We need 6,000 tyres a year for a 125 g table-top robot that carries up to 0.1 kg. Each one goes onto a plastic hub by hand, without glue, and must not creep off.

The hub is a drum 13.2 mm wide. It is 37.8 mm in diameter at its inner rim and tapers to about 37.5 at its outer face, where the edge has a 2 mm radius. The axle runs 21.5 mm above the floor. On the inner side a fixed motor bracket passes through the wheel within 10 mm of the axis, and the robot's deck begins 6.8 mm inside the hub's rim. On the outer side there are 4 mm from the hub's face to the limit of the robot's 84 mm width.

The motor gives 0.02 N m in normal driving. A push on the robot can press the wheel down with 21 N. Floors are smooth tables, vinyl and paper mats, dry and indoors.

Without glue, shape and tension have to hold the tyre. I make it a hollow ring in natural rubber, 43 mm in diameter over its seam and 19 mm wide. Its channel is 36.9 mm across, so the hub stretches it by up to 2.4%. Two lips, each 2.9 mm wide, close over the hub's faces down to a 27.6 mm opening. That clears the bracket by almost 4 mm and the deck's edge by 3.9 mm. Fitting it stretches the lips by 37%, which is easy for this rubber.

The tread is 2.9 mm thick. Twenty wavy cross grooves, 2 mm wide and 1.2 mm deep, leave 1.7 mm below them and run over the rounded shoulders.

The channel is an undercut, so the tyre is compression moulded round a loose core and stretched off it. The two outer plates part at the crown, on a seam 0.15 mm high. Slip on the hub still has to be tested.

CAD program (CadQuery, mm):

```python
"""Tyre. A hollow ring about z, whose two lips close over the hub's faces."""

import cadquery as cq

TYRE_R, TYRE_W, TYRE_LIP, TYRE_OPENING_R = 21.5, 19, 2.9, 13.8
TYRE_SHOULDER, TYRE_GRIP = 3.8, 0.45
SEAM_W, SEAM_H = 0.5, 0.15
GROOVES, GROOVE_W, GROOVE_DEPTH, GROOVE_SWING, GROOVE_END_R = 20, 2, 1.2, 0.9, 18
HUB_R = 18.9
HUB_W = TYRE_W - 2 * TYRE_LIP
HUB_CHAMFER = 0.7

tread_r, seat_r, half = TYRE_R - SEAM_H, HUB_R - TYRE_GRIP, TYRE_W / 2
floor_r, reach = tread_r - GROOVE_DEPTH, half + 0.5

# The grooves' floor follows the shoulders and runs out on the side walls
carcass = (
    cq.Workplane("XY")
    .cylinder(2 * reach, floor_r)
    .edges("%CIRCLE")
    .fillet(2 * (floor_r - GROOVE_END_R))
)
edge, swing, end = GROOVE_W / 2, GROOVE_SWING, GROOVE_SWING / 3
groove = (
    cq.Workplane("YZ")
    .workplane(offset=TYRE_OPENING_R)
    .moveTo(-edge - end, -reach)
    .threePointArc((-edge - swing, -reach / 2), (-edge, 0))
    .threePointArc((-edge + swing, reach / 2), (-edge + end, reach))
    .lineTo(edge + end, reach)
    .threePointArc((edge + swing, reach / 2), (edge, 0))
    .threePointArc((edge - swing, -reach / 2), (edge - end, -reach))
    .close()
    .extrude(TYRE_R)
    .cut(carcass)
)
grooves = (
    cq.Workplane("XY")
    .polarArray(0, 0, 360, GROOVES)
    .eachpoint(lambda loc: groove.val().moved(loc))
)

# The seam round the crown
seam = cq.Workplane("XY").cylinder(SEAM_W, TYRE_R)
cavity = (
    cq.Workplane("XY")
    .cylinder(HUB_W, seat_r)
    .edges("%CIRCLE")
    .fillet(HUB_CHAMFER + 0.5)
)
tyre = (
    cq.Workplane("XY")
    .cylinder(TYRE_W, tread_r)
    .edges("%CIRCLE")
    .fillet(TYRE_SHOULDER)
    .faces(">Z")
    .workplane()
    .hole(2 * TYRE_OPENING_R)
    .faces("|Z")
    .edges(cq.selectors.RadiusNthSelector(0))
    .fillet(TYRE_LIP / 3)
    .union(seam)
    .cut(cavity)
    .cut(grooves)
)

result = tyre
```
